The top of an outrunner motor's rotor: it joins magnet ring, shaft and propeller. Depths are from its top face. The magnet ring is 90 mm outside and 86.6 inside, and begins at 6 mm. The shaft has a 12.04 mm seat with a head above. A spring washer, 12.2 x 15.6 mm, waits at 10.2 mm and has to be pressed from above. The fixed coils reach up to 8 mm between radius 29 and 39, and the bearing tower, 30 mm across, up to 11 mm.

The propeller's hub lies on top. It has a 14 mm bore, M4 screws at (±12.5, 0) and 4.2 mm drive holes at (-7.5, -8) and (7.5, 8).

Peak torque is 7.6 N m, lift 150 N, speed up to 4,440 rpm, so it must run true. Dust and spray come from above. 18,000 a year.

Torque passes from ring to hub through this part, and lift from hub to shaft. It is a closed disc with a 2.5 mm web, die cast in A380, with no openings for spray to fall through. Six ribs under the web stiffen it. They reach 6 mm down and so clear the coils by 2 mm.

Running true depends on three surfaces: the 12 mm bore, pressed on the shaft; the 86.56 mm spigot, 3 mm deep, on which the ring is bonded; and the nose that presses the washer. They are turned in one chucking.

Two cast pins, 4 mm thick and 2.5 mm high, drive the hub. At 11 mm radius each takes 7.6 / (2 x 0.011) = 345 N, or 28 MPa in shear, so the M4 screws only hold the hub down. The M4 threads are 8 mm long, in bosses that end 3 mm above the tower. Paint finishes the outside.

CAD program (CadQuery, mm):

```python
"""Bell cap. The propeller's side is up and the top face lies at Z = 42, so a depth of 6 mm is Z = 36."""

import cadquery as cq

CAST_DRAFT = 2
MOTOR_R = 45
CAST_WALL = 2.5
TOWER_TOP = 31
BOND_PLAY = 0.04  # on the diameter of seats that are bonded with retaining compound
BEARING_ID = 12
PRELOAD_WASHER = (15.6, 12.2, 0.8)  # outside, inside, fitted height
BELL_NOSE_Z = TOWER_TOP + PRELOAD_WASHER[2]
RING_Z, RING_BORE_R, BELL_TOP, BELL_HUB_Z, BELL_NOSE_D, BELL_RIBS = (7.5, 36), 43.3, 42, 34, 15.5, 6
BELL_SPIGOT_Z, BELL_SPIGOT_R = RING_Z[1] - 3, RING_BORE_R - BOND_PLAY / 2
HUB_SCREW_X = 12.5
DOGS = [(-7.5, -8), (7.5, 8)]
DOG = (4, 2.5)
SIDES = (1, -1)

BELL_HOLES = [(side * HUB_SCREW_X, 0) for side in SIDES]


def bell_casting(stock):
    """The cap of the rotor; its nose stands on the wave washer that preloads both bearings."""
    web, spigot, nose = BELL_TOP - CAST_WALL, BELL_SPIGOT_R + stock, BELL_NOSE_Z - stock
    bore = [(BEARING_ID / 2 - stock, BELL_TOP), (BEARING_ID / 2 - 1.6 * stock, nose)]
    cap = (
        cq.Workplane("XZ")
        .polyline([*bore[::-1], (MOTOR_R - 2.5, BELL_TOP), (MOTOR_R - 0.15, BELL_TOP - 2), (MOTOR_R, RING_Z[1]), (spigot, RING_Z[1]),
                   (spigot - stock / 5, BELL_SPIGOT_Z), (RING_BORE_R - 2.2, BELL_SPIGOT_Z),
                   (RING_BORE_R - 2.5, web), (9.6, web), (9.4, BELL_HUB_Z), (BELL_NOSE_D / 2 + 0.1, BELL_HUB_Z), (BELL_NOSE_D / 2, nose)])
        .close()
        .revolve(360, (0, 0, 0), (0, 1, 0))
    )
    bosses = (
        cq.Workplane("XY", origin=(0, 0, BELL_HUB_Z))
        .pushPoints(BELL_HOLES)
        .circle(7.6 / 2)
        .extrude(web - BELL_HUB_Z + 0.5, taper=-CAST_DRAFT)
    )
    dogs = (
        cq.Workplane("XY", origin=(0, 0, BELL_TOP))
        .pushPoints(DOGS)
        .circle(DOG[0] / 2)
        .extrude(DOG[1], taper=CAST_DRAFT)
    )
    rib_start, rib_end = 8, RING_BORE_R - 1.5
    ribs = (
        cq.Workplane("XY", origin=(0, 0, web - 3.5))
        .polarArray((rib_start + rib_end) / 2, 180 / BELL_RIBS, 360, BELL_RIBS)
        .rect(rib_end - rib_start, 1.8)
        .extrude(4, taper=-CAST_DRAFT)
    )
    return cap.union(bosses).union(dogs).union(ribs)


blank = bell_casting(0)
holes = (
    cq.Workplane("XY", origin=(0, 0, BELL_HUB_Z))
    .pushPoints(BELL_HOLES)
    .circle(4 / 2)
    .extrude(BELL_TOP - BELL_HUB_Z)
)

result = blank.cut(holes)
```
